The drone's lithium pack, 6.5 kg, is lowered by hand into a well in the deck, and this part is the well. It must guide the pack onto its electrical socket and keep side loads off the contacts.

Datum: the deck's top face, at the pack's centre.
- Pack: 188 by 120 mm at 3 mm above the deck, narrowing by 0.5° a side to its foot 140 mm below the deck.
- Deck opening: 197 by 129 mm.
- Below the deck: a beam 74 mm behind, a rib 69 mm ahead, and ribs 108 mm to each side.
- Above it: the socket's base 73 mm ahead, within 47 mm of the centre line; the latch's foot, 4 mm up, from 61 mm behind; an antenna arch on each side, from 106 mm out, which ends 38 mm behind.
- Screw bosses under the deck, bored 2.8 mm for 3.5 mm thread-forming screws: 70 mm to each side at 75 mm ahead, and 110 mm to each side at 50 mm behind.

Worst load: full thrust with an empty tank presses the pack down with 6.5 × 920 / 29 = 206 N. Rain and wash water get in. Near the cells, the material must not feed a fire. 4,000 a year.

I mould the well in one piece in flame-retardant glass-filled nylon, with 2.5 mm walls. A 3 mm flange lies on the deck and passes under the latch's foot. Four ears on it take the screws, so the pack's weight hangs from the deck.

The walls taper by 0.5° like the pack, which also serves as mould draft. They stand 1.7 mm off the pack. Eight ribs, two on each wall and 5 mm wide at the foot, close that to 0.3 mm. Because of the taper the fit is close only at the end: with the pack still 100 mm up, the gap is about 1.2 mm. The pack slides in easily and is located just as it meets its socket. A bevel round the mouth helps to find the way in.

The floor carries the 206 N. Three windows of 40 by 80 mm save weight, and leave 16 mm strips between them under the pack. They let water out only while the pack is out: seated, its flat foot covers them, and with the windows alone over 0.1 litre would stand in the gap round it. So the floor also has eight drain slots, 8 mm long and 5 mm wide, against the walls, one between each rib and the next. They leave the floor about nine tenths of its hold on the walls.

The part in build123d (millimetres):

```python
"""Battery bay. Eight ribs follow the taper of the pack's case; they guide it onto its socket and take its side loads.
The origin is the drone's: the deck's top face at the pack's centre lies at x 0, y 77, z 458, and ahead is -y."""

import functools
import math
from build123d import *

ADD = Mode.ADD
CUT = Mode.SUBTRACT
SIDES = (1, -1)
CLEAR = {3: 3.4, 4: 4.5, 5: 5.5, 6: 6.6}
WALL = 2.5
ARM_Z = 415
BEAM_H = 80
FRAME_TOP = ARM_Z + BEAM_H / 2
DECK_T = 3
DECK_TOP, BAY_TOP = FRAME_TOP + DECK_T, FRAME_TOP + 2 * DECK_T
BATTERY_Y = 77
BATTERY_W = 188
BATTERY_L = 120
BATTERY_LOW = 318
BAY_PLAY, BAY_DRAFT, BAY_SCREWS = 1.7, 0.5, [(-70, 2), (70, 2), (-110, 127), (110, 127)]
GUIDE_PLAY, GUIDE_W, GUIDE_PITCH = 0.3, 5, (140, 76)
DRAIN_L, DRAIN_W, DRAIN_PITCH = 8, 5, (183.4, 115.4)  # the slots end 0.25 mm from the walls' inner faces


def slope(degrees):
    return math.tan(math.radians(degrees))


def rect(x0, x1, y0, y1):
    return [(x0, y0), (x1, y0), (x1, y1), (x0, y1)]


def grid(width, height, x=0, y=0):
    return rect(x - width / 2, x + width / 2, y - height / 2, y + height / 2)


def inset(points, by):
    """The polygon with every side moved inward."""
    corners = [Vector(*p) for p in points]
    sides = list(zip(corners, corners[1:] + corners[:1]))
    hand = math.copysign(1, sum(a.cross(b).Z for a, b in sides))
    normals = [Vector(0, 0, hand).cross(b - a).normalized() for a, b in sides]
    moved = [p + (m + n) * (by / (1 + m.dot(n))) for p, m, n in zip(corners, normals[-1:] + normals, normals)]
    return [(p.X, p.Y) for p in moved][:: int(hand)]


def outline(points, radius=0, plane=Plane.XY, by=0):
    """Sketch of a polygon with round corners, drawn smaller by a wall."""
    with BuildSketch(plane) as sketch:
        Polygon(*inset(points, by), align=None)
        if radius:
            fillet(sketch.vertices(), max(radius - by, 0.4))
    return sketch.sketch


def block(points, z0, z1, radius=0, draft=0, plane=Plane.XY, by=0, mode=ADD):
    """Extrudes an outline from z0 to z1; with draft it narrows on the way."""
    start = outline(points, radius, plane.offset(z0), by)
    if draft:
        end = outline(points, radius, plane.offset(z1), by + abs(z1 - z0) * slope(draft))
        return loft([start, end], ruled=True, mode=mode)
    return extrude(start, z1 - z0, dir=plane.z_dir, mode=mode)


def posts(spots, d, z0, z1, draft=0, plane=Plane.XY, mode=ADD):
    """A round boss on each spot, d across at z0 and narrowing to z1."""
    height, way = abs(z1 - z0), plane.z_dir * (z1 - z0)
    seats = [Plane(plane.from_local_coords((x, y, z0)), plane.x_dir, way) for x, y in spots]
    if draft:
        add([Solid.make_cone(d / 2, d / 2 - height * slope(draft), height, seat) for seat in seats], mode=mode)
    else:
        add([Solid.make_cylinder(d / 2, height, seat) for seat in seats], mode=mode)


def holes(spots, d, z0, z1, draft=0, plane=Plane.XY):
    posts(spots, d, z0, z1, draft, plane, CUT)


BATTERY_PLAN = grid(BATTERY_W, BATTERY_L, 0, BATTERY_Y)


@functools.cache
def bay_skin():
    with BuildPart() as part:
        block(BATTERY_PLAN, BAY_TOP, BATTERY_LOW - WALL, 10, BAY_DRAFT, by=-BAY_PLAY - WALL)
        block(BATTERY_PLAN, DECK_TOP, DECK_TOP + DECK_T, 10, -2, by=-8)
        posts(BAY_SCREWS, 20, DECK_TOP, DECK_TOP + DECK_T, -2)
    return part.part


with BuildPart() as room:
    block(BATTERY_PLAN, BAY_TOP, BATTERY_LOW, 10, BAY_DRAFT, by=-BAY_PLAY)
    for s in SIDES:
        for ribs in (grid(GUIDE_W, 300, s * GUIDE_PITCH[0] / 2, BATTERY_Y), grid(300, GUIDE_W, 0, BATTERY_Y + s * GUIDE_PITCH[1] / 2)):
            block(ribs, BATTERY_LOW, BAY_TOP, draft=BAY_DRAFT, mode=CUT)
    block(BATTERY_PLAN, BAY_TOP, BATTERY_LOW, 10, BAY_DRAFT, by=-GUIDE_PLAY)
with BuildPart() as part:
    add(bay_skin())
    add(room.part, mode=CUT)
    block(BATTERY_PLAN, DECK_TOP + DECK_T, DECK_TOP - 2, 10, 35, by=-3.5, mode=CUT)
    for x in (-56, 0, 56):
        block(grid(40, 80, x, BATTERY_Y), BATTERY_LOW, BATTERY_LOW - WALL, 8, 3, mode=CUT)
    for s in SIDES:  # drain slots, one between each rib and the next; the seated pack leaves them open
        for x in (-80, 0, 80):
            block(grid(DRAIN_L, DRAIN_W, x, BATTERY_Y + s * DRAIN_PITCH[1] / 2), BATTERY_LOW, BATTERY_LOW - WALL, 1, 3, mode=CUT)
        block(grid(DRAIN_W, DRAIN_L, s * DRAIN_PITCH[0] / 2, BATTERY_Y), BATTERY_LOW, BATTERY_LOW - WALL, 1, 3, mode=CUT)
    holes(BAY_SCREWS, CLEAR[4], DECK_TOP, DECK_TOP + DECK_T)

result = part.part
```
